The roof of a simulator cabin is a level ring of straight beams, and this one spans the middle of each of its three long sides. Between the corner points on the beam's centreline it measures 900 mm. At each corner the next beam, also 60 mm wide and 45 mm high, turns inward by 10.4°. Two rafters 40 mm square come up from below and outside, at 31° to the level, and end 27 mm inside the corners. The ring must stay within 45 mm of height, to pass under a crane. A fitter may hang 1 kN on the middle of the beam. Other loads are small. The neighbours are welded aluminium, and six beams a year are wanted.

Six straight beams a year call for sawn stock tube. I choose 6061-T6 box section, which welds directly to the other roof members.

The section is 60 mm wide and 45 mm high, the same as the neighbours, so the corners close without steps. Each end is mitred at 5.2°, half the turn, and both tubes then show the same end face. The outer side comes out about 11 mm longer than the inner one.

A 4 mm wall is enough. The fitter's 1 kN at mid-span gives 1,000 × 900 / 4 = 225 N m, and the section modulus of 10,500 mm³ turns that into 21 MPa. The beam weighs 1.9 kg, which matters at the highest point of a moving cabin. The rafters are welded to its flat underside by their side walls only. Cut level, their sloping ends are 77 mm long, so the upper and lower walls stand about 8 mm past the beam's edges. Two welds 54 mm long and 2 mm thick are left on each rafter. Half of the fitter's 1 kN, taken down the slope, is 500 / 0.52 = 960 N, or about 4 MPa in them, which is little.

The model, in CadQuery:

```python
"""Middle roof beam."""

import math
import cadquery as cq


def spun(point, angle):
    c, s = math.cos(math.radians(angle)), math.sin(math.radians(angle))
    return cq.Vector(point.x * c - point.y * s, point.x * s + point.y * c, point.z)


def flipped(point):
    return cq.Vector(point.x, -point.y, point.z)


ROOF = (60, 45, 4)  # box tube: w in the plane of its mitres, h, wall
TUBE_R = 3  # corners of box tube
ROOF_A, ROOF_B = cq.Vector(1570, 385), spun(cq.Vector(1250, -450), 60)


def member(a, b, first, last):
    """The length and mitres of the tube from a to b whose end faces are square to first and last."""
    along = (b - a).normalized()
    leans = [n - along * n.dot(along) for n in (first, last)]
    across = max(leans, key=lambda v: round(v.Length, 6)).normalized()
    mitres = [math.degrees(math.atan(-n.dot(across) / n.dot(along))) for n in (first, last)]
    return (b - a).Length, *mitres


def chord(before, a, b, after):
    """One side of a level frame, mitred to its neighbours."""
    ways = [(q - p).normalized() for p, q in ((before, a), (a, b), (b, after))]
    return member(a, b, ways[0] + ways[1], ways[1] + ways[2])


def across(point):
    """The point's mirror image about the middle of this long side."""
    return spun(flipped(point), 120)


w, h, wall = ROOF
length, start, end = chord(ROOF_A, ROOF_B, across(ROOF_B), across(ROOF_A))

tube = (
    cq.Workplane("YZ", origin=(-w, 0, 0))
    .rect(w, h)
    .extrude(length + 2 * w)
    .edges("|X")
    .fillet(TUBE_R)
)
bore = (
    cq.Workplane("YZ", origin=(-w, 0, 0))
    .rect(w - 2 * wall, h - 2 * wall)
    .extrude(length + 2 * w)
)

# the length between the two mitres, seen from above
start_x = w * math.tan(math.radians(start))
end_x = w * math.tan(math.radians(end))
between = (
    cq.Workplane("XY")
    .polyline([(-start_x, -w), (length - end_x, -w), (length + end_x, w), (start_x, w)])
    .close()
    .extrude(h, both=True)
)

result = tube.cut(bore).intersect(between)
```
